One of two side walls of a robot gripper's body. It closes the drive and carries one end of the fingers' four pivots.

z is measured from the arm's tool face, x from the middle. The part lies on a frame face 18 mm from the gripper's middle plane.
- Pivots: polymer bushes of 6 mm outside diameter, at x ±17, z 119 (10 mm long) and x ±7.5, z 135 (14 mm long). They must stand 4.9 and 8.9 mm out of the inner face, where they locate the links.
- Loads: about 230 N toward the arm on each of the first pair, 85 N away from it on each of the second.
- Frame: 3 mm dowels at x ±21.5, z 96, standing out 4 mm. M3 screws arrive from the far side at x ±21, z 68 and 103, reaching 3.5 mm in.
- The body tilts about z 50 beneath a plate that ends at z 24.
- No screw heads on this side.
- 3,000 a year.

Everything depends on how far the bushes stand out, so their seats need an exact depth. Milling from 6061-T6 plate gives that, all seats cut from the inside in one set-up.

The wall is 7 mm thick. Seats 5.1 mm deep hold the bushes and set both projections, since the bushes are 10 and 14 mm long. A bush presses on its seat with 230 / (6 × 5.1) = 7.5 MPa on average, and more at the seat's mouth, as it stands out. A 2 mm hole runs on through each seat.

The pivots' net push toward the arm is 2 × (230 − 85) = 290 N. Two dowel holes, 4.6 mm deep, take it at 145 N each, so the screws need only clamp. Their blind threads are 4.3 mm deep. The tap drill's full width stops 1.2 mm short of the outside and its point 0.45 mm, so no screw shows there.

The outline widens round the pivots, where the frame has ended. The top is rounded to 25 mm radius about the tilt axis and passes the plate by 1 mm. A 2 mm bevel runs round the rest of the outer edge.

CAD program (FreeCAD, mm):

```python
"""Front cover."""

import math

import FreeCAD as App
import Part
from FreeCAD import Vector

REAMER_LEAD = 0.6  # a blind reamed hole is so much deeper than its pin
DOWEL_PRESS = 0.02  # the holes here are so much wider than the frame's dowels, to slip over them
PITCH = {2.5: 0.45, 3: 0.5, 4: 0.7, 6: 1, 8: 1.25}
TILT_Z = 50
BODY_HALF = 25
BODY_TOP = 27
FRAME_THICK = 36
BULGE_HALF, BULGE_FROM, BULGE_Z, BODY_END = 33, 101, 122, 148
ROOM_HALF = 18
COVER, COVER_BEVEL, COVER_THREAD = 7, 2, 4.3
COVER_SCREW_Z, COVER_DOWEL_Z, SIGHT_HOLE = (68, 103), 96, 2
OUTER_PIVOT, INNER_STEP = (17, 119), (-9.5, 16)  # x, z
BUSH = (6, 5.1)
DOWELS = {"Cover dowel": (3, 8)}
TO_Y = Vector(0, 1, 0)


def tapped(shape, places, d, depth):
    """Blind threads from each place along y, with the tap drill three pitches deeper."""
    shape = drilled(shape, places, d, depth)
    return drilled(shape, places, d - PITCH[d], depth + 3 * PITCH[d])


def drilled(shape, places, d, depth):
    return shape.cut([Part.makeCylinder(d / 2, depth, place, TO_Y) for place in places])


COVER_SCREWS = [(side * (BODY_HALF + ROOM_HALF - 1) / 2, z) for side in (1, -1) for z in COVER_SCREW_Z]
COVER_DOWELS = [Vector(side * (BODY_HALF + ROOM_HALF) / 2, FRAME_THICK / 2, COVER_DOWEL_Z) for side in (1, -1)]
TOP_R = FRAME_THICK / 2 + COVER
PIVOTS = [(side * x, z) for side in (1, -1) for x, z in (OUTER_PIVOT, (OUTER_PIVOT[0] + INNER_STEP[0], OUTER_PIVOT[1] + INNER_STEP[1]))]


def body_outline(y):
    """The gripper's body, seen on its cover."""
    # x, z, corner radius
    half = [(BODY_HALF, BODY_TOP, 4), (BODY_HALF, BULGE_FROM, 25), (BULGE_HALF + 2, BULGE_Z, 22), (BODY_HALF - 2, BODY_END, 17)]
    corners = half + [(-x, z, radius) for x, z, radius in reversed(half)]
    points = [Vector(x, y, z) for x, z, radius in corners]
    arcs = []
    for i, point in enumerate(points):
        radius = corners[i][2]
        back = (points[i - 1] - point).normalize()
        ahead = (points[(i + 1) % len(points)] - point).normalize()
        angle = back.getAngle(ahead) / 2
        reach = radius / math.tan(angle)
        middle = (back + ahead).normalize() * (radius / math.sin(angle) - radius)
        arcs.append((point + back * reach, point + middle, point + ahead * reach))
    edges = []
    for i, arc in enumerate(arcs):
        edges.append(Part.Arc(*arc).toShape())
        edges.append(Part.LineSegment(arc[2], arcs[(i + 1) % len(arcs)][0]).toShape())
    return Part.Face(Part.Wire(edges))


def round_top(shape):
    """The body's top is turned about the tilt axis, so that it swings under the bracket."""
    width = 4 * BODY_HALF
    corners = Part.makeBox(width, 3 * TOP_R, 2 * TOP_R, Vector(-width / 2, -1.5 * TOP_R, TILT_Z - 2 * TOP_R))
    corners = corners.cut(Part.makeCylinder(TOP_R, width, Vector(-width / 2, 0, TILT_Z), Vector(1, 0, 0)))
    return shape.cut(corners)


inside = FRAME_THICK / 2
cover = body_outline(inside).extrude(TO_Y * COVER)
cover = cover.makeChamfer(COVER_BEVEL, [e for e in cover.Edges if e.CenterOfMass.y > inside + COVER - 0.01])
cover = round_top(cover)
cover = tapped(cover, [Vector(x, inside, z) for x, z in COVER_SCREWS], 3, COVER_THREAD)
for d, depth in (BUSH, (SIGHT_HOLE, COVER)):
    cover = drilled(cover, [Vector(x, inside, z) for x, z in PIVOTS], d, depth)
d, length = DOWELS["Cover dowel"]
cover = drilled(cover, COVER_DOWELS, d + DOWEL_PRESS, length / 2 + REAMER_LEAD)

result = cover
Part.show(result)
```
